- Closes the open tail of a toy car between its body shell and chassis, and shows two imitation exhausts.
- Measured in mm: x rearward from midway between the axles, y from the centre plane, z up from the ground.
- Chassis edge below, (x, z): (65.7, 46.7), (108, 45), (122, 40.6), (142, 40.6). Seen from above, its outside runs through (x, y): (102, ±45.5), (117, ±40), (138, ±19), (135, ±12), (132, ±6.5), (131, 0). Its wall is 1.8 mm, and from x 110 back the top of its floor lies at z 37.8.
- Body edge above: (65.6, 59.3), (79.7, 71.9), (94.9, 80), (112, 81.6), (145, 82.2).
- At x 117, y ±21 a chassis boss ends at z 64 and a 5.4 mm body post ends at z 66. A 2.6 mm screw joins them from below.
- Moving tracks begin at y ±49.5.
- Load: knocks from behind; it carries nothing else.
- Outdoors, 100,000 a year.

The 2 mm gap between boss and post offers a free fixing: two lugs of that thickness, clamped by screws that are there anyway. Each lug is a channel in which the body's post stands, so the trim is located sideways before the screw goes in. Fore and aft the post can slide in the channel, and that way the screw in its hole fixes the trim.

The piece is a thin ABS injection moulding with a wall of 1.6 to 2.4 mm, and of about 1.2 mm in the sloping shoulder over the exhausts and behind the vent panels. It wraps round the tail from cheek to cheek. Seen from the side, its edges follow the chassis and the body with a few tenths of a millimetre to spare, and the cheeks stay 1.9 mm clear of the tracks.

The foot of the rear wall stands at x 128, but the chassis's lip reaches x 138 at y ±19. The wall alone would leave a hole up to 7.6 mm wide on each side, which leads under the wall's edge, 3 mm above the chassis floor, into the car. So a ledge 1.6 to 1.7 mm thick runs from the foot back to the chassis's outline, about 0.3 mm above the lip. The ledge draws straight back, as the exhausts do, and its top falls about 1° that way.

The exhausts point straight back, so the mould opens that way and forms their bores without slides. The bores have walls of 1.3 mm at the top of the mouth to 2 mm at the root, and end blind at the trim's face, so they open no way into the car. The sunk vent panels in the cheeks and the screw holes in the lugs lie across the draw and take side cores.

CAD program (FreeCAD, mm):

```python
"""Tail trim."""

import math
import FreeCAD as App
import Part
from FreeCAD import Vector

CLEAR_D = 3
BODY_POSTS = [(-78.6, 14.4, 48.8), (2, 40, 66), (117, 21, 64)]  # x, y, top
TAIL = [(38, [(60, 47.4), (104, 45.6), (118, 40), (127, 28), (128, 12)]), (56, [(60, 47.8), (104, 46), (119, 41.6), (131, 32), (132, 12)]),
        (77, [(60, 48.2), (104, 46.4), (120, 43), (141, 36), (142, 12)]), (83, [(60, 48), (104, 43.6), (120, 37.5), (134, 27), (132, 12)])]  # height, half outline
TAIL_SIDE = [(66, 47), (108, 45.4), (122, 41), (160, 40.7), (160, 82.2), (112, 81.3), (95, 79.6), (80, 71.6), (66, 59)]
TAIL_LEDGE = [(124, 33), (138, 19), (135, 12), (132, 6.5), (131, 0)]  # half outline, which follows the chassis's lip
EXHAUST = [(1.2, 57, 2), (12, 55, 3), (15, 67, 5), (13, 78, 3), (1.2, 78, 2)]
EXHAUST_CUT = [(140, 50), (153, 80)]
TAIL_VENT = [(124, 63, 1), (131, 63, 1), (137.5, 75, 1), (131, 75, 1)]
LUG_THICK = 2  # the tail trim's lugs, clamped between the rear posts
ACROSS = App.Placement(Vector(0, 0, 0), App.Rotation(Vector(1, 0, 0), 90))  # profiles seen from the left side; their z runs to -y
ALONG = App.Placement(Vector(0, 0, 0), App.Rotation(Vector(1, 1, 1), 120))  # profiles (y, z); their z runs to +x


def both_sides(half):
    """A whole outline from its half at +y."""
    return [*half, *((x, -y, *r) for x, y, *r in reversed(half) if y)]


def corners(points):
    """Each corner with its radius and the directions in and out."""
    spots = [Vector(p[0], p[1], 0) for p in points]
    for k, p in enumerate(points):
        yield spots[k], (p[2] if len(p) > 2 else 0), (spots[k] - spots[k - 1]).normalize(), (spots[(k + 1) % len(spots)] - spots[k]).normalize()


def grown(points, by):
    """The outline moved outward."""
    hand = math.copysign(1, sum(a[0] * b[1] - a[1] * b[0] for a, b in zip(points, [*points[1:], points[0]])))
    out = []
    for at, r, a, b in corners(points):
        to = at + Vector(a.y + b.y, -a.x - b.x, 0) * (hand * by / (1 + a.dot(b)))
        out.append((to.x, to.y, r and r + by * math.copysign(1, hand * a.cross(b).z)))
    return out


def outline(points):
    """A closed wire through corners (x, y) or (x, y, radius)."""
    ends, edges = [], []
    for at, r, a, b in corners(points):
        turn = math.acos(max(-1, min(1, a.dot(b))))
        reach = r * math.tan(turn / 2)
        middle = at + (b - a).normalize() * (r / math.cos(turn / 2) - r) if reach else None
        ends.append((at - a * reach, middle, at + b * reach))
    for (start, middle, end), after in zip(ends, [*ends[1:], ends[0]]):
        if middle is not None:
            edges.append(Part.Arc(start, middle, end).toShape())
        edges.append(Part.LineSegment(end, after[0]).toShape())
    return Part.Wire(edges)


def block(shape, z0, z1, lean=1, grow=0, plane=App.Placement()):
    """An outline at z0, extruded to z1 with its sides leaning in by the draft angle."""
    foot = outline(grown(shape, grow)).translated(Vector(0, 0, z0))
    if lean:
        inset = abs(z1 - z0) * math.tan(math.radians(lean))
        end = outline(grown(shape, grow - inset)).translated(Vector(0, 0, z1))
        solid = Part.makeLoft([foot, end], True, True)
    else:
        solid = Part.Face(foot).extrude(Vector(0, 0, z1 - z0))
    return solid.transformed(plane.toMatrix())


def slab(profile, half=70):
    """A side profile (x, z) extruded right across."""
    return block(profile, -half, half, 0, plane=ACROSS)


def faceted(sections):
    return Part.makeLoft([Part.makePolygon([Vector(*p) for p in [*s, s[0]]]) for s in sections], True, True)


def pair(x, y, z):
    return [Vector(x, -y, z), Vector(x, y, z)]


def tail_form(wall):
    levels = []
    for k, (z, half) in enumerate(TAIL):
        lean = 1.5 if k >= 2 else 1.05  # the shoulder slopes, so its wall is wider in plan
        levels.append([(x, y, z + wall * (-1, 0, 0, 1)[k] * 0.1) for x, y, _ in grown(both_sides([(half[0][0] - 3 * wall, half[0][1]), *half[1:]]), -wall * lean)])
    return faceted(levels)


def exhaust(side, wall):
    """A tail pipe, which tapers to its mouth; with a wall, its bore, which widens."""
    return block([(side * y, *rest) for y, *rest in EXHAUST], 155, 130, 1 if wall else -1, -max(wall, 0.3), ALONG)


def tail_vent(side):
    """The room over a sunk panel in the trim's cheek."""
    return block(TAIL_VENT, -side * 28, -side * 70, -1, plane=ACROSS).cut(tail_form(0.65))


x, y, z = BODY_POSTS[2]

pipes = exhaust(-1, 0).fuse(exhaust(1, 0))
pipes = pipes.cut(slab([*EXHAUST_CUT, (165, 80), (165, 50)]))
for side in (-1, 1):
    pipes = pipes.cut(exhaust(side, 1.5).cut(tail_form(0)))
pipes = pipes.cut(tail_form(0.8))

left, right = [block([(x - 4.4, s * y - 4.6, 2), (145, s * y - 5), (145, s * y + 5), (x - 4.4, s * y + 4.6, 2)], z - 1, z + 15, 0) for s in (-1, 1)]
lugs = left.fuse(right)
lugs = lugs.common(slab([(x - 7, z + 0.1), (x + 33, z - 0.3), (x + 33, z + 13), (x - 7, z + 6)]))
for s in (-1, 1):  # each lug is a channel, in which the body's post stands
    lugs = lugs.cut(faceted([[(u, s * y + v, h) for v, h in ((-w, low), (w, low), (w, z + 16), (-w, z + 16))] for u, w, low in ((x - 7, 3.2, z + LUG_THICK - 0.1), (x + 33, 2.8, z + LUG_THICK + 0.3))]))
lugs = lugs.common(tail_form(0.8))
for p in pair(x, y, z - 1):
    lugs = lugs.cut(Part.makeCylinder(CLEAR_D / 2, 4, p))

trim = tail_form(0)
trim = trim.fuse(faceted([[(u, v, h - 0.02 * u) for u, v in both_sides(TAIL_LEDGE)] for h in (42, 45.2)]))  # ledge over the chassis's lip; its top falls to the rear for draft
trim = trim.cut(tail_form(1.6))
trim = trim.common(slab(TAIL_SIDE))
for side in (-1, 1):
    trim = trim.cut(tail_vent(side))
trim = trim.fuse([pipes, lugs]).removeSplitter()

result = trim
Part.show(result)
```
